This housing holds the drive of a robot arm's first joint and carries the second joint on its side. z runs up the first axis from the joint's lower seam.

- Below: the gear case's flange, 140 across, top at z 10. Its 115.9 pilot stands 8 high. Eight M5 screws and a 3 mm dowel sit on a 126 circle.
- Inside: the drive enters from below. It is 116 across up to z 61 and 110 above. Its circuit board, 108 across, lies at z 134, and its plugs must be reachable. Cables pass from the board to the second joint.
- Side: the second axis crosses at z 85, square to the first. That joint's spigot is 115.95 across and enters 17 deep, from a face 85 out. Sixteen radial M5 screws sit 7 from that face, under a rubber band 14 wide and 134 outside. A 3 mm pin clocks the spigot: it stands 3 proud of its underside, 3 from that face.
- Above: a cap, 140 across, ends at z 172.

Worst loads: 433 N m about the second axis, 150 about the first. 60 a year.

Two hollow barrels that cross are slow to mill from solid, and 60 a year does not pay for a die. I sand-cast it in A356 round a single core, which rests in the three openings: drive seat, side port and cap end.

The barrel is 140 outside with 5 mm walls, which leaves room beside the motor for the cables. At the bottom the wall thickens to 12, up to z 27, for the M5 threads and the 116 seat. The port is 134 across, with a 4 mm fillet where it meets the barrel.

Load hardly matters. 433 N m at the collar's mean radius of 61 is 7.1 kN round a 2,500 mm² ring, or 2.8 MPa before the screw holes come out of it.

The open end is cut at 24°. Over the port the rim stands 6 above the collar. Opposite, it drops to z 96, so the board's plugs are open from the side once the cap is off. Only seat, collar, rim and the screw and pin holes are machined.

The model, in CadQuery:

```python
"""Shoulder housing."""

import math
import cadquery as cq

PITCH = {3: 0.5, 4: 0.7, 5: 0.8, 6: 1, 8: 1.25, 10: 1.5}
CLEAR = {3: 3.4, 4: 4.5, 5: 5.5, 6: 6.6, 8: 9, 10: 11}
SUNK_HEAD = 2.24  # ISO 10642: head diameter over thread diameter
TIGHT = 0.02
PIN_3 = 3 - TIGHT
RIM_SLOPE = 24


class Collar:
    """The joint between two links: a spigot in a collar, clocked by a pin in a slot, a ring of radial screws and a rubber band over them."""

    def __init__(self, od, bore, depth, band, screw, count, band_t=1.5):
        self.od = od
        self.bore = bore
        self.depth = depth
        self.band = band
        self.screw = screw
        self.count = count
        self.seat = od - 2 * band_t


LARGE = Collar(od=134, bore=116, depth=17, band=14, screw=5, count=16, band_t=2.5)
SCREW_SINK = 0.3
PIN_SLOT = 5.5


class Size:
    """One size of arm joint. z runs from the output seam to the cap; the side port points along +x."""

    def __init__(self, collar, od, wall, port_z, top, case):
        self.collar = collar
        self.od = od
        self.wall = wall
        self.port_z = port_z
        self.top = top
        self.case = case  # gear case: body diameter, flange thickness, bolt circle, screw length, count

    @property
    def rim_z(self):
        """Height of the housing's slanted rim on the axis."""
        return self.port_z + self.collar.od / 2 + 6 - self.od / 2 * math.tan(math.radians(RIM_SLOPE))


SHOULDER = Size(LARGE, od=140, wall=5, port_z=85, top=172, case=(116, 10, 126, 14, 8))
SHOULDER_PORT = 85


def turned(*corners):
    """Revolves a section about z. A corner is (diameter, z)."""
    section = cq.Workplane("XZ").polyline([(d / 2, z) for d, z in corners]).close()
    return section.revolve(360, (0, 0, 0), (0, 1, 0))


def blind(d, depth):
    return turned((0, 0), (d, 0), (d, depth), (0, depth + 0.3 * d))


def tapped(m, depth):
    """Blind thread, drilled three pitches deeper."""
    core, deep = round(m - PITCH[m], 1), depth + 3 * PITCH[m]
    return turned((0, 0), (m, 0), (m, depth), (core, depth), (core, deep), (0, deep + 0.3 * core))


def sunk(m, depth, below=0):
    """Countersunk hole whose screw head lies so far below the surface."""
    top = SUNK_HEAD * m + 2 * below
    return turned((0, below), (top + 2 * below, below), (CLEAR[m], (CLEAR[m] - top) / 2), (CLEAR[m], -depth), (0, -depth))


def housing_skin(j, c, port):
    """Outside of a joint housing."""
    foot, high = j.case[1], j.top + 20
    skin = (
        cq.Workplane("XY", origin=(0, 0, foot)).circle(j.od / 2).extrude(high - foot)
        .union(cq.Workplane("YZ", origin=(0, 0, j.port_z)).circle(c.od / 2).extrude(port))
    )
    # Fillets the seam where a side port meets its barrel.
    skin = skin.edges().filter(lambda e: e.geomType() == "BSPLINE").fillet(4)

    slope = math.tan(math.radians(RIM_SLOPE))
    x0, x1 = -j.od, j.od
    above_rim = (
        cq.Workplane("XZ")
        .polyline([(x0, j.rim_z + x0 * slope), (x1, j.rim_z + x1 * slope), (x1, high + 50), (x0, high + 50)])
        .close()
        .extrude(j.od, both=True)
    )
    return skin.cut(above_rim)


def housing_room(j, c, port):
    """The cored inside, with a ring for the gear case's screws and a thick collar."""
    seat, way, land = j.case[0], c.bore - 8, j.case[1] + j.case[3] + 3
    inside = j.od - 2 * j.wall
    room = (
        turned((0, j.case[1]), (seat, j.case[1]), (seat, land), (inside, land + 5), (inside, j.top), (0, j.top))
        .edges(cq.selectors.NearestToPointSelector((0, 0, land + 5)))
        .fillet(4)
    )
    return room.union(cq.Workplane("YZ", origin=(0, 0, j.port_z)).circle(way / 2).extrude(port))


j = SHOULDER
c = LARGE
port = SHOULDER_PORT

m, foot = j.collar.screw, j.case[1]
part = housing_skin(j, c, port).cut(housing_room(j, c, port))
part = part.cut(turned((0, foot), (j.case[0] + 1, foot), (j.case[0], foot + 0.5), (0, foot + 0.5)))

# gear case screws and dowel
case_screw = tapped(m, j.case[3] - 1).translate((j.case[2] / 2, 0, foot))
for k in range(j.case[4]):
    part = part.cut(case_screw.rotate((0, 0, 0), (0, 0, 1), (k + 0.5) * 360 / j.case[4]))
part = part.cut(blind(PIN_3, 6.5).translate((-j.case[2] / 2, 0, foot)))

# collar: spigot bore, band seat and pin slot
spigot = (
    turned((0, 0), (c.bore + 1, 0), (c.bore, -0.5), (c.bore, -c.depth), (0, -c.depth))
    .rotate((0, 0, 0), (0, 1, 0), 90)
    .translate((port, 0, j.port_z))
)
band = (
    cq.Workplane("YZ", origin=(port - c.band, 0, j.port_z))
    .circle(c.od / 2 + 2).circle(c.seat / 2).extrude(c.band)
)
slot = (
    cq.Workplane("XY")
    .box(PIN_SLOT, 3 + TIGHT, c.od / 2, centered=(False, True, False))
    .translate((port - PIN_SLOT, 0, j.port_z - c.od / 2))
)
part = part.cut(spigot).cut(band).cut(slot)

# radial screws
collar_screw = sunk(c.screw, (c.seat - c.bore) / 2 + 1, SCREW_SINK).translate(
    (port - c.band / 2, 0, j.port_z + c.seat / 2)
)
for k in range(c.count):
    part = part.cut(collar_screw.rotate((0, 0, j.port_z), (1, 0, j.port_z), (k + 0.5) * 360 / c.count))

result = part
```
